100,000 of these are needed a year for the last reduction of a small robot car's greased drive. It turns at 800 rpm on a fixed 2 mm steel pin; measured up the pin from the case's outer face, an acetal gear below ends in a 3.6 mm collar at 11.1 and has teeth up to 10.6, and the lid's inside is at 17.6. On an axis 11.25 mm away, a 15-tooth PA6 gear (module 0.5, shifted +0.5) drives it at 2:1 and is exposed from 10.3 to 14.15, while a 36-tooth acetal wheel (shifted -0.5) from 14.25 to 17.3 must be driven at 4:1, with 23 N·mm at stall. The motor's pinion lies crosswise below, 5.25 to 10.25 mm from the pin's axis, and reaches up to 11.45.

The ratios and the 11.25 mm centre distance call for a 30-tooth wheel and a 9-tooth pinion, both module 0.5. They are moulded as one piece in PA6, which meets acetal both at the loaded last stage and at the collar below. Only the 30-tooth wheel runs against PA6, in grease and with 23 / 7.5 = 3 N on its teeth at stall.

The pinion carries most. At stall, 23 / 2.25 = 10 N falls on 3.05 mm of shared face. With a form factor of 0.3 that is 22 MPa. Nine teeth would be undercut at the root, so they are shifted outward by half a module. That also leaves 0.7 mm of wall round the 2.2 mm bore.

The 30-tooth wheel is only 1.8 mm thick and ends at 13.75, which keeps it 0.5 mm below the 36-tooth wheel that overlaps it.

A 5.8 mm hub reaches down to 11.2. It holds the wheel at its height, at least 0.4 mm above the motor's pinion, and rests on the collar with 0.1 mm of float.

CAD program (build123d, mm):

```python
"""Third gear. Turns freely on the pin; its hub rests on the crown gear."""

import math
from build123d import *

LEAD_IN = 0.3
UP = (Align.CENTER, Align.CENTER, Align.MIN)
PIN_D = 2
MODULE, PRESSURE, SHIFT, BACKLASH = 0.5, 20, 0.5, 0.1
PINION_TEETH = 8
SMALL_TEETH = 15
LARGE_TEETH = 30
LAST_TEETH = 9
OUTPUT_TEETH = 36
TOOTH = {PINION_TEETH: (0.9, 1.25), LAST_TEETH: (0.9, 1.4), SMALL_TEETH: (1, 1.35), LARGE_TEETH: (1.2, 1.25), OUTPUT_TEETH: (1.2, 1.15)}
RUN = 0.2  # running clearance on a diameter
FLOAT = 0.1  # at each thrust face that carries no tooth force
CROWN_Z = (4.7, 5.9, 10.6)  # underside, top of the wheel, top of its pinion
CROWN_COLLAR_H = 0.5
THIRD_Z = (11.95, 13.75, 17.4)
THIRD_HUB_D, THIRD_HUB_Z = 5.8, CROWN_Z[2] + CROWN_COLLAR_H + FLOAT


def polar(radius, angle):
    return radius * math.cos(angle), radius * math.sin(angle)


def involute(angle):
    return math.tan(angle) - angle


def half_tooth(teeth, shift, radius):
    """Half the angle that a tooth takes up at this radius. The wheels, shifted inward, carry the backlash."""
    pressure, pitch = math.radians(PRESSURE), MODULE * teeth / 2
    thickness = MODULE * (math.pi / 2 + 2 * shift * math.tan(pressure)) - (BACKLASH if shift < 0 else 0)
    return thickness / (2 * pitch) + involute(pressure) - involute(math.acos(min(pitch * math.cos(pressure) / radius, 1)))


def gear_outline(teeth, shift, first=0):
    """Involute teeth, the first one at that angle from +X."""
    pitch = MODULE * teeth / 2
    tip, root = pitch + MODULE * (shift + TOOTH[teeth][0]), pitch + MODULE * (shift - TOOTH[teeth][1])
    start = max(pitch * math.cos(math.radians(PRESSURE)), root)
    flank = [(r, half_tooth(teeth, shift, r)) for r in (start, 0.6 * start + 0.4 * tip, tip)]
    with BuildSketch() as tooth:
        with BuildLine():
            arcs = [ThreePointArc(*[polar(r, side * a) for r, a in flank]) for side in (-1, 1)]
            Line(arcs[0] @ 1, arcs[1] @ 1)
            Polyline(arcs[0] @ 0, *[polar(root - 0.2, side * flank[0][1]) for side in (-1, 1)], arcs[1] @ 0)
        make_face()
    with BuildSketch() as outline:
        Circle(root)
        with PolarLocations(0, teeth, start_angle=first):
            add(tooth.sketch)
    return outline.sketch


low, middle, top = THIRD_Z
with BuildPart() as gear:
    extrude(Plane.XY.offset(low) * gear_outline(LARGE_TEETH, -SHIFT), middle - low)
    extrude(Plane.XY.offset(middle) * gear_outline(LAST_TEETH, SHIFT, 180), top - middle)
    with Locations((0, 0, THIRD_HUB_Z)):
        Cylinder(THIRD_HUB_D / 2, low - THIRD_HUB_Z, align=UP)
    with Locations(Location((0, 0, THIRD_HUB_Z), (180, 0, 0))):
        CounterSinkHole((PIN_D + RUN) / 2, (PIN_D + RUN) / 2 + LEAD_IN, counter_sink_angle=90)

result = gear.part
```
